- A bearing that travels with the inner tube of a dropper seatpost and keeps its foot central in the outer tube.
- Carried on: a 25 mm aluminium tube with a groove 24 mm in diameter, from 3 to 17 mm above the tube's foot. It must go on over the full 25 mm.
- Runs in: an anodised 26.5 mm bore with two 4 mm grooves along it, over a 170 mm stroke.
- Sees 2.7 kN sideways when the saddle is up and the rider leans back.
- Total play in the bore should stay under 0.1 mm.
- Grease, some damp, -20 to 70 °C. Yearly need: 20,000.

The groove holds the bearing endways, so the ring only has to spring over the tube's end and close again. A 1.5 mm slit allows that. Opening from 24 to 25 mm strains its 1.2 mm wall by only about 0.2 %, which acetal takes easily.

The ring is 13.7 mm long in the 14 mm groove, leaving 0.3 mm so it never binds on its ends. Its outside is 26.42 mm, giving 0.08 mm of play in the bore. The load spreads to 2700 / (26.42 × 13.7) = 7.5 MPa.

A small taper on the leading edge helps it into the outer tube. I turn it from acetal tube, which needs no draft on the running face, and slit it afterwards.

The part in OpenSCAD (millimetres):

```openscad
// Lower bushing. It lies along x, with its tapered lower end at x = 0, 3.15 mm above the tube's foot.

$fn = 96;

TUBE_BORE = 26.5;
BUSH_PLAY = 0.08;
FLANGE_D = 31;
BAND_L = 14;
BAND_D = 24;
SPLIT = 1.5;
EPS = 0.01;

BAND_FIT = BAND_L - 0.3;
BAND_OUT = TUBE_BORE - BUSH_PLAY;
LOWER_BUSHING_OUT = [[0, BAND_OUT - 0.4], [0.6, BAND_OUT], [BAND_FIT, BAND_OUT]];
LOWER_BUSHING_IN = [[-EPS, BAND_D], [BAND_FIT + EPS, BAND_D]];

// The solid turned about the x axis from a profile of [x, diameter].
module turned(profile) {
    points = concat(
        [[0, profile[0][0]]],
        [for (p = profile) [p[1] / 2, p[0]]],
        [[0, profile[len(profile) - 1][0]]]
    );
    rotate([0, 90, 0])
        rotate_extrude()
            polygon(points);
}

module split() {
    translate([-EPS, -SPLIT / 2, -FLANGE_D])
        cube([BAND_FIT + 2 * EPS, SPLIT, FLANGE_D]);
}

module bushing() {
    difference() {
        turned(LOWER_BUSHING_OUT);
        turned(LOWER_BUSHING_IN);
        split();
    }
}

bushing();
```
